- The rear half of a clamp that holds an upright camera lens on a moving plate. A front half pulls the lens into it.
- Datum: the lens axis, at the height of the clamp screws.
- Lens: 28 mm in diameter, smooth for at least 20 mm above and below the datum, then grooved.
- Mounting plate: flat, 19 mm behind the axis, with M3 threads 17.5 mm to either side. Two long screws pass through both halves into it.
- Lens, camera and lamp weigh 0.27 kg together. The plate travels 80 mm up and down at low speed, and the lens must stay parallel to it.
- The clamp must grip before its halves meet.
- Dry air, 15 to 30 °C. One per instrument, 40 a year.

Parallelism comes from one bore and one flat back, so I mill both into a block of 6061, which is then anodised.

The block is 44 mm wide and 22 mm high. It grips the lens 11 mm above and below the screws, well within the smooth length, and is tall enough to keep the lens from tilting.

The half bore has the lens's own 28 mm diameter, so the barrel bears over the whole arc. Behind it 5 mm of metal remains up to the plate.

The front face stops 0.5 mm short of the lens axis. If the other half does the same, a gap of 1 mm stays between them, and the screws load the lens and not the joint.

Two plain 3.4 mm holes, 17.5 mm to either side, let the long screws through to the plate. At their closest they leave 1.8 mm of wall to the bore. The saddle needs no threads of its own, and two screws hold the whole clamp.

The model, in build123d:

```python
"""Lens saddle. One half of the lens clamp; a gap of 1 stays between the halves."""

from build123d import *

FRONT = (0, -1, 0)
CUT = Mode.SUBTRACT
METRIC = {2: (0.4, 2.4, 4.5), 2.5: (0.45, 2.9, 5), 3: (0.5, 3.4, 6), 4: (0.7, 4.5, 8), 5: (0.8, 5.5, 10), 6: (1, 6.6, 11)}  # pitch, clearance, counterbore


def grid(xs, ys):
    return [(x, y) for x in xs for y in ys]


CLAMP_H = 22
CLAMP_W = 44
CLAMP_T = 19
CLAMP_SCREW_X = 17.5
LENS_D = 28


def facing(at, way):
    return Plane(origin=at, z_dir=way).location


def on(way, level, points):
    """Places on the face at that level, with their z along way."""
    k = [abs(v) for v in way].index(1)
    return [facing((*p[:k], level, *p[k:]), way) for p in points]


def block(x0, x1, y0, y1, z0, z1, radius=0, mode=Mode.ADD):
    with BuildSketch(Plane.XY.offset(z0)) as plan:
        with Locations(((x0 + x1) / 2, (y0 + y1) / 2)):
            RectangleRounded(abs(x1 - x0), abs(y1 - y0), radius) if radius else Rectangle(abs(x1 - x0), abs(y1 - y0))
    extrude(plan.sketch, z1 - z0, mode=mode)


def rods(d, places, length, mode=Mode.ADD):
    with Locations(*places):
        Cylinder(d / 2, length, align=(Align.CENTER, Align.CENTER, Align.MIN), mode=mode)


def holes(d, places, depth=15):
    rods(d, places, depth, CUT)


def cleared(size, places, depth=15, sink=0):
    holes(METRIC[size][1], places, depth)
    if sink:
        holes(METRIC[size][2], places, sink)


cap = False

half = CLAMP_W / 2
with BuildPart() as part:
    block(-half, half, 0.5, CLAMP_T, -CLAMP_H / 2, CLAMP_H / 2)
    if cap:
        chamfer(part.edges().filter_by(Axis.Z).group_by(Axis.Y)[-1], 7)
    holes(LENS_D, [Pos(Z=-CLAMP_H / 2)], CLAMP_H)
    cleared(3, on(FRONT, CLAMP_T, grid((-CLAMP_SCREW_X, CLAMP_SCREW_X), (0,))), CLAMP_T, 10 * cap)

result = part.part
```
